One end of a fuse link has to feed a small blown-fuse lamp through a spring contact, 100,000 of which are made a year. The contact is fixed on a 1.6 mm peg that stands on a flat deck; from that peg, the deck ends 1.8 mm forward, and from there a trough 5.2 wide gives room to bend, 3.7 deep between 12.5 and 20.3. The link's metal cap, 14.3 across, comes to lie with its underside 3.25 above the deck and its front end 19.5 forward of the peg. Links slide in and out along this line, so the rim of the far cap must also ride over the contact on its way out. The current is below 1 mA, about 0.7 N is enough, and a lamp lead is soldered on beside the peg.

The link passes in both directions, so the contact has to be smooth from both sides. I run a flat leaf forward from the peg, fold it back upwards at 50° with a 1 mm inside radius, and finish it in an arch of 2 mm radius. The arch's end curls down about 1 mm below its crest, so a cap's rim coming from behind meets a slope and not an edge.

The crest stands 5.5 above the deck when free, so the link presses it down by about 2.2. Phosphor bronze, 0.2 x 4.2, gives roughly 0.7 N. The bending is greatest where the leaf leaves the deck: 0.7 x 13.5 / 0.028 = 340 MPa, against a yield of about 550. It is stamped from spring strip and nickel-plated. A side tab takes the solder, and the 1.8 hole drops over the peg.

CAD program (OpenSCAD, mm):

```openscad
// Upper leaf. y runs forward and z up; the peg's axis is at x = 0, y = 0.5, and the deck's top at z = 1.7.

$fn = 96;

LEAF_T = 0.2;
LEAF_W = 4.2;
KNEE_U = 20;
KNEE_R = 1;
RISE = 50;
ARCH_R = 2;
ARCH_V = 7.2;
ARCH = 105;  // its end curls down, so that a cap's rim rides over it as the link is drawn out
DECK_V = [0.4, 1.7];
PEG_U = [0.5, -14.5];
PEG_HOLE = 1.8;
TAB_W = 4;
TAB_X = 4.8;
eps = 0.01;

function polar(length, heading) = length * [cos(heading), sin(heading)];

// Arc of radius r about the centre of a left-hand bend; radius is that of the middle line.
function bend(corner, radius, from, to, r) =
    let (centre = corner - polar(radius * tan((to - from) / 2), from) + polar(radius, from + 90))
    [for (i = [0 : $fn / 2]) centre + polar(r, from - 90 + (to - from) * i / ($fn / 2))];

// One side of the strip, at a distance to the right of its middle line.
function side(points, radii, headings, distance) = [
    points[0] + polar(distance, headings[0] - 90),
    each bend(points[1], radii[0], headings[0], headings[1], radii[0] + distance),
    each bend(points[2], radii[1], headings[1], headings[2], radii[1] + distance),
    points[3] + polar(distance, headings[2] - 90)
];

function reversed(list) = [for (i = [len(list) - 1 : -1 : 0]) list[i]];

// Bent strip along a middle line in the YZ plane; radius is inside, one for each bend.
module strip(points, radius, headings, thickness, width) {
    radii = [for (r = radius) r + thickness / 2];
    rotate([90, 0, 90])
        linear_extrude(width, center = true)
            polygon(concat(
                side(points, radii, headings, thickness / 2),
                reversed(side(points, radii, headings, -thickness / 2))
            ));
}

ARCH_LEG = (ARCH_R + LEAF_T / 2) * tan(ARCH / 2);
KNEE_LEG = (KNEE_R + LEAF_T / 2) * (1 / tan(RISE / 2) - 1);
RISE_L = (ARCH_V - DECK_V[1] - LEAF_T - (ARCH_R + LEAF_T / 2) * (1 - cos(RISE))) / sin(RISE) + ARCH_LEG;

headings = [0, 180 - RISE, 180 - RISE + ARCH];
start = [PEG_U[0] - TAB_W / 2, DECK_V[1] + LEAF_T / 2];
knee = [KNEE_U + KNEE_LEG, start[1]];
arch = knee + polar(RISE_L, headings[1]);
tip = arch + polar(ARCH_LEG + 0.3, headings[2]);
UPPER_LEAF = [start, knee, arch, tip];

difference() {
    union() {
        strip(UPPER_LEAF, [KNEE_R, ARCH_R], headings, LEAF_T, LEAF_W);
        translate([TAB_X / 2, PEG_U[0], start[1]])
            cube([TAB_X, TAB_W, LEAF_T], center = true);
    }
    translate([0, PEG_U[0], start[1]])
        cylinder(h = LEAF_T + 2 * eps, d = PEG_HOLE, center = true);
}
```
